- End housing of a belt axis. Datum: inner face, base, centre plane.
- Pulley axis 66 out, 39.5 up. Flanged pulley, 70 across and 58 wide, enters from the inner face; the shaft from a side, its collar reaching 35 on that side.
- Two 61906 bearings a side (47 × 9), from ±55 outward, each side with a 0.3 shim and a DIN 472 ring.
- Motor kit on both sides, ±112: 69 H7 × 3, four M6 on 71 × 37 about the axis.
- Beam: M8 threads at 8.5 up, ±44 and ±101; 6 mm pins at 51 up, ±90, 12 deep.
- Snap-in cap on top, 105 × 80 with a 30 mm nose radius, foot at 71. Snap-in side discs, 48 bore.
- Two 9 mm rubber buffers, 78 up, ±100.5.
- Belt pulls up to 6 kN toward the beam; buffers take 1,800 N.
- 1,600 a year.

A casting would need all these seats machined anyway, so I saw 224 mm lengths from a hollow 6063-T6 extrusion and mill them. The extrusion brings the outline, 112 long and 85 high, and a 44 mm core hole.

Both bearing seats are one 47 mm bore, cut in a single pass, so they line up. Each bearing passes a 48 mm mouth freely and meets the seat's lead-in only 32 mm inside the face. The bore clears the 9 mm screw holes by 3 mm.

The pulley's room is 72 mm wide with a 36.5 mm radius. Its 10 mm corner radii clear the flanges' rims by 1 mm. Its round back leads a new belt's end round the pulley.

The belt presses the housing onto the beam, so four low screws are enough for it. A blow on the buffers, 70 mm higher, is what levers the joint open. Undercuts hold discs and buffers, and grooves in the cap's seat hold the cap.

The model, in FreeCAD:

```python
"""Pulley housing. X is u. The pulley goes in from the inner face, its shaft and bearings from the sides. No screw hole meets a bore."""

import math
import FreeCAD as App
import Part
from FreeCAD import Vector

CHANNEL_W = 52  # width of the window under the cap, the same as the beam's slot for the belt
TUNNEL_FLOOR = 3
AXLE_Z, AXLE_U = 39.5, 66  # u counts outward from the housing's inner face
BEARING_D = 47
BEARING_W = 9
BEARING_Y, SEAT_BEARINGS = 55, 2  # a matched pair on each side of the pulley shares the belt's pull
JOURNAL_L = SEAT_BEARINGS * BEARING_W
SHIM_T = 0.3
RING_Y = BEARING_Y + JOURNAL_L + SHIM_T
RING_T, RING_GROOVE_D, RING_GROOVE_W = 1.75, 49.5, 1.85  # DIN 472 for a bore of 47
HOUSING_L, HOUSING_W, HOUSING_H = 112, 224, 85
HOUSING_END_H, HOUSING_ARC_R = 79, 240
CREST_U = HOUSING_L - math.sqrt(HOUSING_ARC_R ** 2 - (HOUSING_ARC_R - HOUSING_H + HOUSING_END_H) ** 2)
HOUSING_CORNER, EDGE_BREAK, LEAD_IN = 0.8, 0.5, 0.3
ROOM_R, ROOM_W, ROOM_CORNER = AXLE_Z - TUNNEL_FLOOR, 72, 10  # takes the pulley from the inner face; its round back leads the belt's end
WINDOW_L, WINDOW_Z, WINDOW_R = 87, 68, 8.5  # blunts the edge where that room opens under the cap
MOUTH_D, MOUTH_Y = 48, 80  # each bearing passes this freely, and meets a lead-in before its seat
RECESS_D = 69  # H7, centres the motor kit
RECESS_DEPTH = 3
UNDERCUT_D, UNDERCUT_DEPTH, UNDERCUT_W = 50, 12.5, 3.5  # holds the sealing disc
MOTOR_HOLES, MOTOR_THREAD, MOTOR_DRILL, MOTOR_SINK = (71, 37), 14, 17, 7.6  # M6
BOLT_Z, INNER_BOLT_Y, OUTER_BOLT_Y, BOLT_SINK_D = 8.5, 44, 101, 14  # a head has as much room as its shank
LONG_BOLT, SHORT_BOLT, BOLT_GRIP = 120, 110, 20  # M8
PIN_D = 6
PIN_Y = 90
PIN_Z = 51
PIN_HOLE = 12
BUFFER_Y = 100.5
BUFFER_Z = 78
BUFFER_D = 9
BUFFER_IN = 7
BEAD_GROOVE_D, BEAD_GROOVE_U = 10, (4, 6.5)  # undercut for the buffer's bead
CAP_L, CAP_W, CAP_NOSE_R, CAP_FLANK_R = 105, 80, 30, 80
CAP_FOOT_Z = 71
CAP_STRAIGHT = CAP_L - CAP_NOSE_R - math.sqrt((CAP_FLANK_R - CAP_NOSE_R) ** 2 - (CAP_FLANK_R - CAP_W / 2) ** 2)
CATCH_U = 30
CATCH_OUT = 0.6
CATCH_CREST = 3.6
CATCH_PRELOAD = 0.15
NOTCH_L, NOTCH_R, NOTCH_H, NOTCH_DEPTH = 28, 10, 3, 1.5  # grooves for the barbs and the hook
NOTCH_TOP = CAP_FOOT_Z + CATCH_CREST + 0.2 + CATCH_OUT - CATCH_PRELOAD
HOOK_ANGLE = 24
INSERT_D = 14
THREADS = {3: (0.5, 2.5, 3.4), 5: (0.8, 4.2, 5.5), 6: (1, 5, 6.6), 8: (1.25, 6.8, 9), 10: (1.5, 8.5, 11), INSERT_D: (1.5, 12.5, 15.5)}
SIDES = (-1, 1)
MOTOR_SPOTS = [(AXLE_U + i * MOTOR_HOLES[0] / 2, AXLE_Z + j * MOTOR_HOLES[1] / 2) for i in SIDES for j in SIDES]
BOLTS = [(j * y, length) for y, length in ((INNER_BOLT_Y, LONG_BOLT), (OUTER_BOLT_Y, SHORT_BOLT)) for j in SIDES]


def drilled(at, along, *steps, sink=0, point=True):
    """The room of a stepped hole: steps are (diameter, depth from the mouth), sink the countersink's diameter."""
    first = steps[0][0] / 2
    corners, top = [(0, 0), *([(sink / 2, 0)] if sink else [])], sink / 2 - first if sink else 0
    for d, depth in steps:
        corners += [(d / 2, top), (d / 2, depth)]
        top = depth
    corners.append((0, top + (steps[-1][0] / 2 / math.tan(math.radians(59)) if point else 0)))
    return turned(corners, at, along)


def turned(corners, at, along):
    """A round piece from the (radius, z) corners of its half section, with its z axis set at a point along a direction."""
    points = [Vector(r, 0, z) for r, z in corners]
    face = Part.Face(Part.makePolygon(points + [points[0]]))
    piece = face.revolve(Vector(0, 0, 0), Vector(0, 0, 1), 360)
    piece.Placement = App.Placement(Vector(*at), App.Rotation(Vector(0, 0, 1), Vector(*along)))
    return piece


def housing_section():
    """The extruded section in (u, z)."""
    c = HOUSING_CORNER
    angle = math.asin((HOUSING_L - CREST_U) / HOUSING_ARC_R) - c / HOUSING_ARC_R

    def on_arc(a):
        return Vector(CREST_U + HOUSING_ARC_R * math.sin(a), 0, HOUSING_H - HOUSING_ARC_R + HOUSING_ARC_R * math.cos(a))

    crest, end = Vector(CREST_U, 0, HOUSING_H), on_arc(angle)
    straight = Part.makePolygon([
        end, Vector(HOUSING_L, 0, HOUSING_END_H - c), Vector(HOUSING_L, 0, c), Vector(HOUSING_L - c, 0, 0),
        Vector(c, 0, 0), Vector(0, 0, c), Vector(0, 0, HOUSING_H - c), Vector(c, 0, HOUSING_H), crest,
    ])
    arc = Part.Arc(crest, on_arc(angle / 2), end).toShape()
    return Part.Face(Part.Wire(straight.Edges + [arc]))


def tongue():
    """The cap's outline in (u, y): straight sides, flanks and a round nose."""
    half, centre = CAP_W / 2, CAP_L - CAP_NOSE_R
    angle = math.atan2(CAP_FLANK_R - half, centre - CAP_STRAIGHT)
    # (u, y) where the cap's flank runs into its nose
    u, y = centre + CAP_NOSE_R * math.cos(angle), CAP_NOSE_R * math.sin(angle)
    middle = (angle + math.pi / 2) / 2
    flank_u = CAP_STRAIGHT + CAP_FLANK_R * math.cos(middle)
    flank_y = half - CAP_FLANK_R + CAP_FLANK_R * math.sin(middle)
    straight = Part.makePolygon([Vector(CAP_STRAIGHT, half, 0), Vector(0, half, 0), Vector(0, -half, 0), Vector(CAP_STRAIGHT, -half, 0)])
    return Part.Face(Part.Wire(straight.Edges + [
        Part.Arc(Vector(CAP_STRAIGHT, -half, 0), Vector(flank_u, -flank_y, 0), Vector(u, -y, 0)).toShape(),
        Part.Arc(Vector(u, -y, 0), Vector(CAP_L, 0, 0), Vector(u, y, 0)).toShape(),
        Part.Arc(Vector(u, y, 0), Vector(flank_u, flank_y, 0), Vector(CAP_STRAIGHT, half, 0)).toShape(),
    ]))


def rounded_block(u, z, length, width, height, radius):
    """A block centred on (u, 0) that stands on z, with rounded upright edges."""
    block = Part.makeBox(length, width, height, Vector(u - length / 2, -width / 2, z))
    return block.makeFillet(radius, [e for e in block.Edges if abs(e.CenterOfMass.z - z - height / 2) < 0.01])


def hook_groove():
    """A slot along an arc about the centre of the cap's nose."""
    middle, angle = CAP_NOSE_R + NOTCH_DEPTH - NOTCH_R, math.radians(HOOK_ANGLE)

    def spot(r, a, along=0):
        return Vector(CAP_L - CAP_NOSE_R + r * math.cos(a) - along * math.sin(a), r * math.sin(a) + along * math.cos(a), NOTCH_TOP - NOTCH_H)

    outer, inner = middle + NOTCH_R, middle - NOTCH_R
    wire = Part.Wire([
        Part.Arc(spot(outer, -angle), spot(outer, 0), spot(outer, angle)).toShape(),
        Part.Arc(spot(outer, angle), spot(middle, angle, NOTCH_R), spot(inner, angle)).toShape(),
        Part.Arc(spot(inner, angle), spot(inner, 0), spot(inner, -angle)).toShape(),
        Part.Arc(spot(inner, -angle), spot(middle, -angle, -NOTCH_R), spot(outer, -angle)).toShape(),
    ])
    return Part.Face(wire).extrude(Vector(0, 0, NOTCH_H))


side, bore, mouth, recess = HOUSING_W / 2, BEARING_D / 2, MOUTH_D / 2, RECESS_D / 2
floor, undercut, groove = side - RECESS_DEPTH, side - UNDERCUT_DEPTH, RING_Y + RING_T
# All bearings slip into one bore of H7, between two retaining rings
half = [
    (0, side), (recess + LEAD_IN, side), (recess, side - LEAD_IN), (recess, floor), (mouth + EDGE_BREAK, floor), (mouth, floor - EDGE_BREAK),
    (mouth, undercut), (UNDERCUT_D / 2, undercut), (UNDERCUT_D / 2, undercut - UNDERCUT_W), (mouth, undercut - UNDERCUT_W),
    (mouth, MOUTH_Y), (bore, MOUTH_Y - mouth + bore),
    (bore, groove), (RING_GROOVE_D / 2, groove), (RING_GROOVE_D / 2, groove - RING_GROOVE_W), (bore, groove - RING_GROOVE_W),
]
housing = housing_section().translated(Vector(0, -side, 0)).extrude(Vector(0, HOUSING_W, 0))
housing = housing.makeChamfer(EDGE_BREAK, [e for e in housing.Edges if abs(abs(e.CenterOfMass.y) - side) < 0.01])
housing = housing.cut(turned([*half, *[(r, -y) for r, y in reversed(half)]], (AXLE_U, 0, AXLE_Z), (0, 1, 0)))

# Room for pulley and belt
low, high, start = AXLE_Z - ROOM_R, AXLE_Z + ROOM_R, -ROOM_W / 2
room = Part.Face(Part.Wire([
    Part.LineSegment(Vector(-AXLE_U, start, low), Vector(AXLE_U, start, low)).toShape(),
    Part.Arc(Vector(AXLE_U, start, low), Vector(AXLE_U + ROOM_R, start, AXLE_Z), Vector(AXLE_U, start, high)).toShape(),
    Part.LineSegment(Vector(AXLE_U, start, high), Vector(-AXLE_U, start, high)).toShape(),
    Part.Arc(Vector(-AXLE_U, start, high), Vector(-AXLE_U - ROOM_R, start, AXLE_Z), Vector(-AXLE_U, start, low)).toShape(),
])).extrude(Vector(0, ROOM_W, 0))
room = room.makeFillet(ROOM_CORNER, [e for e in room.Edges if abs(abs(e.CenterOfMass.y) - ROOM_W / 2) < 0.01])
housing = housing.cut(room)

# Seat of the cap, with a lead-in all round, a groove for each barb and one for the hook
seat = tongue().translated(Vector(0, 0, CAP_FOOT_Z)).extrude(Vector(0, 0, HOUSING_H - CAP_FOOT_Z))
housing = housing.cut(seat)
housing = housing.makeChamfer(EDGE_BREAK, [
    e for e in housing.Edges
    if abs(e.CenterOfMass.z - HOUSING_H) < 0.01 and abs(abs(e.CenterOfMass.y) - CAP_W / 2) < 0.01
])
housing = housing.cut(rounded_block(0, WINDOW_Z, 2 * WINDOW_L, CHANNEL_W, CAP_FOOT_Z - WINDOW_Z, WINDOW_R))
housing = housing.cut(rounded_block(CATCH_U, NOTCH_TOP - NOTCH_H, NOTCH_L, CAP_W + 2 * NOTCH_DEPTH, NOTCH_H, NOTCH_R))
housing = housing.cut(hook_groove())

holes = [drilled((HOUSING_L, y, BOLT_Z), (-1, 0, 0), (BOLT_SINK_D, HOUSING_L - length + BOLT_GRIP), (THREADS[8][2], HOUSING_L), point=False)
         for y, length in BOLTS]
for j in SIDES:
    holes.append(drilled((0, j * PIN_Y, PIN_Z), (1, 0, 0), (PIN_D, PIN_HOLE), sink=PIN_D + 1))
    holes.append(drilled((0, j * BUFFER_Y, BUFFER_Z), (1, 0, 0), (BUFFER_D, BEAD_GROOVE_U[0]), (BEAD_GROOVE_D, BEAD_GROOVE_U[1]),
                         (BUFFER_D, BUFFER_IN), sink=BUFFER_D + 2 * LEAD_IN, point=False))
    holes += [drilled((u, j * side, z), (0, -j, 0), (6, MOTOR_THREAD), (THREADS[6][1], MOTOR_DRILL), sink=MOTOR_SINK)
              for u, z in MOTOR_SPOTS]
housing = housing.cut(holes)

result = housing
Part.show(result)
```
